Background: a 1.3 kg battery pack stands in a well inside a robotic mower, under a flat metal hold-down bar. The pad goes between them, so that the pack can't rattle and the bar doesn't press on its wrap.

- Pack: top face 139 × 62 mm, flat, with corners of radius 9.
- Bar: 24 mm wide, centred along the pack's length and longer than the pack.
- Gap between the pack's top and the bar: 3.5 mm.
- The pad must stay on the bar when a mechanic lifts it off.
- Load: the pack's weight when the mower is turned over for blade changes, plus shaking on rough ground.
- Dry, closed compartment, warmed by charging.
- 3,000 a year.

The pad has to fill a 3.5 mm gap and still push. Foam 5 mm thick is squeezed by 1.5 mm, or 30 %, which leaves some spring to take up differences between packs.

It is 120 × 22 mm. That is 1 mm inside the bar on each long side, so a slightly crooked pad doesn't hang over, and it ends 9.5 mm short of the pack's ends. With the mower upside down, the pack's 12.8 N spreads over 2,630 mm², about 5 kPa. How well the foam holds its thickness after years in the warmth is to be tested.

Self-adhesive sheet keeps the pad on the bar without a separate glue step. It is cut with a steel-rule die, which is cheap for a plain outline. The corners have a radius of 3 mm, so they don't peel as readily as sharp ones.

CAD program (FreeCAD, mm):

```python
"""Battery pad."""

import FreeCAD as App
import Part
from FreeCAD import Vector


def make_battery_pad():
    pad = Part.makeBox(120, 22, 5, Vector(-60, -11, 0))
    corners = [e for e in pad.Edges if e.BoundBox.ZLength > 4]
    return pad.makeFillet(3, corners)


result = make_battery_pad()
Part.show(result)
```
